All supplies of a painting robot enter its column through one removable plate, 60 a year. It covers a 136 × 86 mm window, over a gasket, and is held by M4 screws into six nuts at x = −79, 0 and 79 and y = ±54 mm from the window's centre. It carries an M20 × 1.5 power socket, two M16 × 1.5 signal sockets, and three G1/4 units: air inlet, exhaust valve and, on the inside, a pressure switch 26 mm across. All have threaded stubs 8 mm long and hexagons of 17 to 25 mm. One signal socket is intrinsically safe, and must keep 50 mm from the contacts of the other two sockets. So are the pressure switch, whose lead leaves on its axis 42 mm behind the plate, and the flow switch in the exhaust valve; their connections must keep the same distance. An M5 earth screw goes on the inside, engaging 5 mm. The column holds 20 mbar against solvent vapour.

Threading every unit straight into the plate saves six lock nuts. To use all 8 mm of the stubs' threads, the plate is 10 mm S235, laser cut, then drilled and tapped. The earth thread is blind, 6.5 mm deep from the inside, so it opens no leak.

At 180 × 130 mm the plate laps the window by 22 mm all round, which gives the gasket a broad seat with the six screws in its middle.

The safe socket sits at x = −45 mm, and the power and the other signal socket at +45, so their centres are at least 90 mm apart. The exhaust valve with its flow switch is as far off. The pressure switch comes nearest, with its axis 60 mm from the power socket's. The contacts lie within the M20 stub, so its lead starts at least 50 mm to their side and 42 mm behind them, which is 65 mm away. The air units fill the left and middle, with the exhaust 30 mm from the pressure switch. The earth screw lies at x = 16, beside the power socket. Paint is kept off the earth point and the threads.

The model, in CadQuery:

```python
"""Connector plate."""

from math import radians, tan
import cadquery as cq

DRILL_POINT = 140
CLEARANCE = {4: 4.5}
PANEL = (180, 130)
PANEL_T = 10
PANEL_SCREWS = (158, 108)
PORTS = {  # x, y on the connector plate; thread
    "Power socket": (45, -22, 20),
    "Signal socket": (45, 18, 16),
    "Switch socket": (-45, 18, 16),  # it, both switches and their leads are intrinsically safe, and keep 50 from the pins of the other two sockets
    "Purge inlet": (-12, 18, 13.157),  # G1/4
    "Pressure switch": (-15, -22, 13.157),
    "Exhaust valve": (-45, -22, 13.157),
}
EARTH_AT = (16, -22)  # the earth screw on the connector plate
EARTH_TAP = 5
EARTH_DRILL = 4.2
EARTH_THREAD = 6.5  # depth of full thread
EARTH_DEPTH = 7.9  # depth of the tap drill, without its point

plate = cq.Workplane("XY").rect(*PANEL).extrude(PANEL_T).edges("|Z").fillet(8)

# plate screws
w, h = PANEL_SCREWS
plate = (
    plate.faces(">Z")
    .workplane(origin=(0, 0, PANEL_T))
    .rarray(w / 2, h, 3, 2)
    .hole(CLEARANCE[4])
)

# ports
for x, y, d in PORTS.values():
    plate = plate.faces(">Z").workplane(origin=(x, y, PANEL_T)).hole(d)

# earth screw, tapped blind from below
point = EARTH_DRILL / 2 / tan(radians(DRILL_POINT / 2))
earth_screw = (
    cq.Workplane("XZ", origin=(*EARTH_AT, 0))
    .polyline(
        [
            (0, -0.5),
            (EARTH_TAP / 2, -0.5),
            (EARTH_TAP / 2, EARTH_THREAD),
            (EARTH_DRILL / 2, EARTH_THREAD),
            (EARTH_DRILL / 2, EARTH_DEPTH),
            (0, EARTH_DEPTH + point),
        ]
    )
    .close()
    .revolve(360, (0, 0, 0), (0, 1, 0))
)

result = plate.cut(earth_screw)
```
